This upright cover on the right of a lift truck's mast hides a cable harness, holds four 22 mm push buttons and carries half of an 80 kg cabinet, whose centre of mass is 110 mm ahead of its mounting plane and about 1,800 mm above the floor, under shocks of 3 g. Distances run from the mast's face, the centreline and the floor: a steel post with its outer side at 395 mm has M8 threads at 33 and 95 (903 and 1,770 up), 95 (1,105 and 1,501 up) and 64 (1,195 and 1,392 up), and a window for the buttons centred at 64, from 1,206 to 1,381 up. The cabinet's back lies at 130, with M8 screws 335 out at 1,450 and 1,735 up and a 36 mm cable hole 345 out at 1,505 up; a guard needs the middle free to 300 out, and 400 are built yearly.

The post's side and the cabinet's back meet at a right angle, so an L does the job: 127 mm along the post, 100 mm across the front and 915 mm high. It is laser-cut from 5 mm S235 and bent once.

Under 3 g downward, 40 kg at 110 mm ahead pull on the upper cabinet screw with 1,177 x 110 / 285 = 454 N. That screw sits 60 mm from the side leg. A strip of about 120 mm then sees 27 N m on 500 mm³, or 55 MPa, with 5 mm sheet. A 3 g shock fore and aft pulls harder and is to be tested. The centre of mass lies 350 mm above the lower screw, so the upper one takes 1,177 x 350 / 285 = 1,445 N, and a third of those 454 N, or 151 N, from the cabinet's standing weight. With 1,597 N the same strip sees 96 N m or 192 MPa: 18% under the 235 MPa at which S235 yields. This load sets the thickness, as 4 mm sheet would see 299 MPa, 27% over.

Eight screws hold the side leg to the post, so the column comes off to reach the harness once cabinet and guard are down. The cabinet's screws go into self-clinching nuts, as no hand gets behind the sheet once it is mounted. The buttons have standard 22.5 mm holes, between 1,225 and 1,362 mm up. The front leg ends at 300 mm, where the guard begins. Its back lies 1 mm nearer the mast than with 4 mm sheet, so the guard's designer is asked to make the guard 5 mm thick instead of 4, which keeps it flush, and the strip that holds it 5 mm instead of 6, which keeps it 1 mm clear of the mast's cable guide. The cable hole's grommet has to span 8 mm, the cabinet's 3 mm back included. The column is powder-coated.

The part in CadQuery (millimetres):

```python
"""Column right."""

import cadquery as cq


def grid(us, vs):
    return [(u, v) for u in us for v in vs]


CLEAR = {3: 3.4, 4: 4.5, 5: 5.5, 6: 6.6, 8: 9, 10: 11, 12: 13.5, 16: 17.5}
CLINCH = {6: 8.7, 8: 10.5, 10: 14}  # holes for self-clinching nuts
HALF = 400
PANEL_T = 5
PANEL_IN = HALF - PANEL_T
COLUMN_X = -130
COLUMN_T = 5  # 4 would yield at the upper cabinet screw under 3 g fore and aft
COLUMN_Z = 873
COLUMN_TOP = 1788
COLUMN_IN = 300
COLUMN_Y = PANEL_IN + COLUMN_T
BUTTON_X, BUTTON_ZS, BUTTON_HOLE = -64, (1362, 1317, 1271, 1225), 22.5  # IEC 60947-5-1 panel hole
COLUMN_HOLES = [(-95, 1770), (-33, 1770), (-95, 1501), (-95, 1105), (-95, 903), (-33, 903), (BUTTON_X, 1392), (BUTTON_X, 1195)]
CAB_MOUNTS, CAB_CABLE, HARNESS_D = grid((-335, 335), (1450, 1735)), (345, 1505), 36
SIDE, END = "XZ", "YZ"  # sketch planes; their normals are -Y and +X
SIDE_CUT, END_CUT = COLUMN_Y + 10, COLUMN_X - 10  # from the middle planes out through the column


def drill(on, d, points, depth):
    return cq.Workplane(on).pushPoints(points).circle(d / 2).extrude(depth)


# The folded sheet: inner bend radius COLUMN_T, outer radius 2 * COLUMN_T
bend = 2 * COLUMN_T
column = (
    cq.Workplane("XY", origin=(0, 0, COLUMN_Z))
    .moveTo(COLUMN_X, -COLUMN_IN)
    .lineTo(COLUMN_X, -COLUMN_Y + bend)
    .tangentArcPoint((bend, -bend))
    .lineTo(-3, -COLUMN_Y)
    .lineTo(-3, -COLUMN_Y + COLUMN_T)
    .lineTo(COLUMN_X + bend, -COLUMN_Y + COLUMN_T)
    .tangentArcPoint((-COLUMN_T, COLUMN_T))
    .lineTo(COLUMN_X + COLUMN_T, -COLUMN_IN)
    .close()
    .extrude(COLUMN_TOP - COLUMN_Z)
)

notch = cq.Workplane(SIDE).moveTo(-65, COLUMN_Z - 10).rect(75, 22, centered=False).extrude(SIDE_CUT)

result = (
    column.cut(notch)
    .cut(drill(SIDE, CLEAR[8], COLUMN_HOLES, SIDE_CUT))
    .cut(drill(SIDE, BUTTON_HOLE, [(BUTTON_X, z) for z in BUTTON_ZS], SIDE_CUT))
    .cut(drill(END, CLINCH[8], [p for p in CAB_MOUNTS if p[0] < 0], END_CUT))
    .cut(drill(END, HARNESS_D, [(-CAB_CABLE[0], CAB_CABLE[1])], END_CUT))
)
```
